A measuring machine's leg needs a cover on the side that faces the workpiece, where x is measured from the leg's guide line, y rearward and z up from the table (mm). It meets the rim of an outer shell at x = −105, whose outline runs through (y, z) = (−391, 78), (−119, 173), (−27, 1,290), (308, 1,290), (328, 187) and (448, 155) and drops straight at both ends; stays on the leg's aluminium frame end at x = −119, at (−165, 22), (230, 22) and (110, 1,150); the lower two have M5 threads, and the upper one is a plain spacer 5 mm long in front of an M5 thread. A probe head passes at x = −124, parts of the way cover rise to z = 4, and the beam's underside, which falls by 15° toward the rear, crosses y = 77 at z = 1,217. It bears only knocks and wiping, and 60 are made a year.

This is a shallow cover over 800 mm long and about 1.2 m high that carries no load. Vacuum-formed ABS suits it: the tool is one-sided and cheap enough for 60 a year, and the part is light and can be painted.

The probe head fixes the depth. The panel's face lies at x = −122, 2 mm behind the head's path, so the panel is only 17 mm deep from its rim. Sides sloped by 12° release it from the mould, and the rear margin slopes by 40°. The 8 mm edge radius avoids thin corners where the sheet stretches.

The 3 mm wall puts its inner face on the stays at x = −119, and three M5 screws hold it. After forming it is trimmed at z = 8, which clears the way cover by 4 mm, and along the beam's slope with a 12 mm gap.

Two of the screws sit in slots, which leave the panel room to grow and shrink. Over the 1.15 m between the lower screws and the upper one, ABS moves 0.077 mm per kelvin more than the aluminium frame; round 5.5 mm holes would allow 0.5 mm, which 6.5 K uses up, and 25 K of cold in transport makes 1.9 mm and could tear them. So only the hole at y = −165 is round. The upper one is an upright slot of 6 × 9 mm, which allows 2 mm each way, and the one at y = 230 a level slot of 5.5 × 7 mm, which allows 1 mm where 25 K makes 0.7 mm. The screws in the slots are tightened to only 0.5 Nm, so that the panel can slide under them; at the temperature of fitting, their 9.5 mm button heads cover both slots.

CAD program (FreeCAD, mm):

```python
"""Leg panel."""

import math
import FreeCAD as App
import Part
from FreeCAD import Vector

WALL = 3
LEG_COVER = [(-391, -30), (448, -30), (448, 155), (328, 187), (308, 1290), (-27, 1290), (-119, 173), (-391, 78)]
LEG_COVER_R = [14, 14, 12, 16, 14, 14, 16, 12]
LEG_COVER_X, LEG_SEAM, LEG_HEM, LEG_TOP_GAP = (-122, 147), -105, 8, 12
PANEL_SCREWS = [(-165, 22), (230, 22), (110, 1150)]
PANEL_SLOTS = [(7, 5.5, 0), (9, 6, 90)]  # length, width and turn at the last two screws: ABS grows and shrinks more than the aluminium behind it
BEAM_Y = 108
BEAM_Z = 1333
BEAM_R = 120
LOWER = 255
CLEAR = {3: 3.4, 4: 4.5, 5: 5.5, 6: 6.6, 8: 9, 10: 11}
X = Vector(1, 0, 0)


def tan(degrees):
    return math.tan(math.radians(degrees))


def outline(points, radii):
    """A polygon with a radius at each corner."""
    corners = []
    for k, (p, radius) in enumerate(zip(points, radii)):
        back = (points[k - 1] - p).normalize()
        ahead = (points[(k + 1) % len(points)] - p).normalize()
        half = back.getAngle(ahead) / 2
        reach = radius / math.tan(half)
        middle = (back + ahead).normalize() * (radius / math.sin(half) - radius)
        corners.append((p + back * reach, p + middle, p + ahead * reach))
    edges = []
    for k, (start, middle, end) in enumerate(corners):
        edges.append(Part.Arc(start, middle, end).toShape())
        edges.append(Part.LineSegment(end, corners[(k + 1) % len(corners)][0]).toShape())
    return Part.Wire(edges)


def inset(points, gaps):
    """The polygon with each side moved to its left by its gap."""
    ways = [(b - a).normalize() for a, b in zip(points, points[1:] + points[:1])]
    return [p + (ways[k] * gaps[k - 1] - ways[k - 1] * gaps[k]) * (1 / ways[k - 1].cross(ways[k]).x) for k, p in enumerate(points)]


def inner_radii(points, radii, wall):
    turns = [(p - points[k - 1]).cross(points[(k + 1) % len(points)] - p).x for k, p in enumerate(points)]
    return [r - math.copysign(wall, turn) for r, turn in zip(radii, turns)]


def leg_cover_form(wall=0, skirt=0):
    """The shallow inner panel, whose rear margin is crowned; with a wall, the room inside it."""
    slopes = [tan(d) for d in [12, 12, 12, 40, 12, 12, 12, 12]]
    depth, edge = LEG_SEAM - LEG_COVER_X[0], 8
    sections = []
    for z in (-skirt, depth - wall):
        rim = [Vector(LEG_SEAM - z, y, height) for y, height in LEG_COVER]
        gaps = [s * z + wall * math.hypot(1, s) for s in slopes]
        sections.append(outline(inset(rim, gaps), inner_radii(rim, LEG_COVER_R, wall)))
    body = Part.makeLoft(sections, True, True)
    flat = min(body.Faces, key=lambda f: f.CenterOfMass.x)
    return body.makeFillet(edge - wall, flat.Edges)


def slot(x, at, length, width, turn, depth):
    """A slot through the panel, from x along +x."""
    centre = Vector(x, *at)
    run, r = (length - width) / 2, width / 2
    a, b = centre + Vector(0, -run, -r), centre + Vector(0, run, -r)
    c, d = centre + Vector(0, run, r), centre + Vector(0, -run, r)
    wire = Part.Wire([
        Part.LineSegment(a, b).toShape(),
        Part.Arc(b, centre + Vector(0, run + r, 0), c).toShape(),
        Part.LineSegment(c, d).toShape(),
        Part.Arc(d, centre + Vector(0, -run - r, 0), a).toShape(),
    ])
    wire.rotate(centre, X, turn)
    return Part.Face(wire).extrude(X * depth)


shell = leg_cover_form().cut(leg_cover_form(WALL, 1))

above_hem = Part.makeBox(2000, 2000, 2000, Vector(-1000, -1000, LEG_HEM))
below_top = Part.makeBox(2000, 2000, 2000, Vector(-1000, -1000, BEAM_R + LEG_TOP_GAP))
below_top.Placement = App.Placement(Vector(0, BEAM_Y, BEAM_Z), App.Rotation(X, LOWER - 90))
shell = shell.common(above_hem).common(below_top)

# the round hole fixes the panel's place
cuts = [Part.makeCylinder(CLEAR[5] / 2, WALL + 2, Vector(LEG_COVER_X[0] - 1, *PANEL_SCREWS[0]), X)]
for at, (length, width, turn) in zip(PANEL_SCREWS[1:], PANEL_SLOTS):
    cuts.append(slot(LEG_COVER_X[0] - 1, at, length, width, turn, WALL + 2))

result = shell.cut(cuts)
Part.show(result)
```
